- Closes the top of a lit glass cabinet and carries its lamp. White below, where customers look up at it.
- 500 a year, indoors.
- Datum: centre of the top face, y towards the back. Rails' inner faces are 238 mm away on all sides, and corner blocks cut the diagonals at 326.6 mm.
- Rail flanges 2.5 mm thick lie on its top. Screws of 3.5 x 12 come down through them at (±150, ±226.5) and (±226.5, ±150).
- The lamp, 58 g, hangs at (0, -55). Two 3.5 x 12 screws, 32 mm apart in x, pass up through its 2.5 mm base, which is 44 mm across.
- Two 1.5 mm leads arrive at the rear right corner, (231, 231), and run to the lamp through a push-in connector of 20 x 12 x 8 mm. It must be reached from above and must not rise past the flanges.

The load is only a lamp, so screw grip sets the thickness. Both kinds of screw enter 9.5 mm, and 12 mm MDF takes them without breaking through. It is routed from above and painted white.

The board is 474 mm square, 1 mm clear of the rails, with corners cut to clear the blocks by the same amount.

All wiring lies on top, out of sight. A groove 5 mm wide and 4 mm deep runs straight from the rear right corner to a 5 mm hole over the lamp. Part of the way along it widens into a pocket 20 mm wide and 6 mm deep. The 8 mm connector then stands 2 mm proud, just under the 2.5 mm flanges, and staff can reach it without taking anything apart. The pocket still leaves 6 mm of board.

The model, in CadQuery:

```python
"""Ceiling. The origin is the centre of the underside; the brief's datum, the top face, is at z = 12."""

from math import atan2, degrees, sqrt
import cadquery as cq

WIDTH = 500
HALF = WIDTH / 2
RAIL_T = 12
PANEL_SCREW = 23.5
PANEL_PITCH = 300
POST_FACE = 27  # inner face, along the diagonal
WIRE_WAY = 5
CEILING_T = 12
PANEL_ROOM = 1
PILOT = 2.5
PANEL_PILOT_L = 9
GROOVE_D = 4
PANEL = WIDTH - 2 * (RAIL_T + PANEL_ROOM)
SPOT_Y = -55
ROSE_PITCH = 32
POCKET_W = 20
POCKET_D = 6
WIRE_OUT = HALF - POST_FACE / sqrt(2)
GROOVE = cq.Edge.makeLine(
    cq.Vector(WIRE_OUT, WIRE_OUT), cq.Vector(0, SPOT_Y)
)  # on top, from the rear right post to the lamp
POCKET = cq.Edge.makeLine(GROOVE.positionAt(0.15), GROOVE.positionAt(0.3))


def panel_outline(width, room):
    """A square whose corners clear the posts."""
    return (
        cq.Sketch()
        .rect(width, width)
        .vertices()
        .chamfer((POST_FACE + room) * sqrt(2) - (WIDTH - width))
        .reset()
    )


def grid(dx, dy, x=0, y=0):
    """The corners of a rectangle, or the ends of a line."""
    return sorted({(x + i * dx / 2, y + j * dy / 2) for i in (-1, 1) for j in (-1, 1)})


def slot(line, width, depth):
    """A round-ended slot along a line, down from the top."""
    a, b = line.startPoint(), line.endPoint()
    d = b - a
    return (
        cq.Workplane("XY", origin=(0, 0, CEILING_T))
        .moveTo((a.x + b.x) / 2, (a.y + b.y) / 2)
        .slot2D(d.Length + width, width, degrees(atan2(d.y, d.x)))
        .extrude(-depth)
    )


PANEL_PILOTS = grid(PANEL_PITCH, WIDTH - 2 * PANEL_SCREW) + grid(WIDTH - 2 * PANEL_SCREW, PANEL_PITCH)

result = (
    cq.Workplane("XY")
    .placeSketch(panel_outline(PANEL, PANEL_ROOM))
    .extrude(CEILING_T)
    .copyWorkplane(cq.Workplane("XY", origin=(0, 0, CEILING_T)))
    .pushPoints(PANEL_PILOTS)
    .hole(PILOT, PANEL_PILOT_L)
    .cut(cq.Workplane("XY").center(0, SPOT_Y).circle(WIRE_WAY / 2).extrude(CEILING_T))
    .cut(cq.Workplane("XY").pushPoints(grid(ROSE_PITCH, 0, y=SPOT_Y)).circle(PILOT / 2).extrude(CEILING_T))
    .cut(slot(GROOVE, WIRE_WAY, GROOVE_D))
    .cut(slot(POCKET, POCKET_W, POCKET_D))
)
```
